- One of four posts that carry the outer body of a robotic mower on its chassis and let it move when bumped.
- Heights are from the chassis deck, on the post's axis.
- Deck: a spigot 6.6 mm across and 2.1 mm high, with a 3.4 mm screw hole down its middle.
- Body: a 3 mm floor with its underside at 24 mm and a 16 mm hole. The space above the hole is open.
- Motion of the body: 8 mm fore and aft, 3 mm to each side, 4 mm up. It must return to the middle by itself.
- Load: a quarter of a 1.2 kg body, about 3 N.
- The body must push on by hand and pull off for service.
- Outdoors, wet, in sun and frost. 160,000 a year.

The post has to be spring, seat and fastener at once, so it is one piece of EPDM, which stands weather and frost. It is compression moulded, and its bead strips out of the mould.

The shaft is a tube about 16 mm across with a wall near 2.5 mm, so it leans over easily under a sideways push. A 22 mm collar at 24 mm carries the floor. Above it a 15.6 mm neck runs 8 mm: 3 mm for the floor, 4 mm for the lift and 1 mm spare. The body can therefore rise without stretching the rubber.

The bead on top is 17.6 mm across, 0.8 mm a side over the hole, and tapers upward so the floor slides on. The 2.5 mm foot sits round the 2.1 mm spigot. A screw and washer, reached down the bore, squeeze it by 0.4 mm and then stop on the spigot. The return force is to be tested.

CAD program (CadQuery, mm):

```python
"""Body post. The body rests on the collar, and rises freely on the neck when it is lifted."""

import cadquery as cq

BODY_LIFT = 4
SKIN_WALL = 3
DECK_Z = 154
POST_SEAT_Z = 178


def section(points):
    """Half of a round piece, (radius, z), to be revolved about Z."""
    return cq.Workplane("XZ").polyline(points).close()


POST_H = POST_SEAT_Z - DECK_Z

h, neck = POST_H, POST_H + SKIN_WALL + BODY_LIFT + 1
part = section([
    (3.35, 0), (8, 0), (7.6, h - 4), (11, h - 2.2), (11, h), (7.8, h), (7.8, neck), (8.8, neck),
    (8.8, neck + 0.8), (7, neck + 4.5), (5.6, neck + 4.5), (5.2, 2.5), (3.35, 2.5),
]).revolve(360, (0, 0, 0), (0, 1, 0))

result = part
```
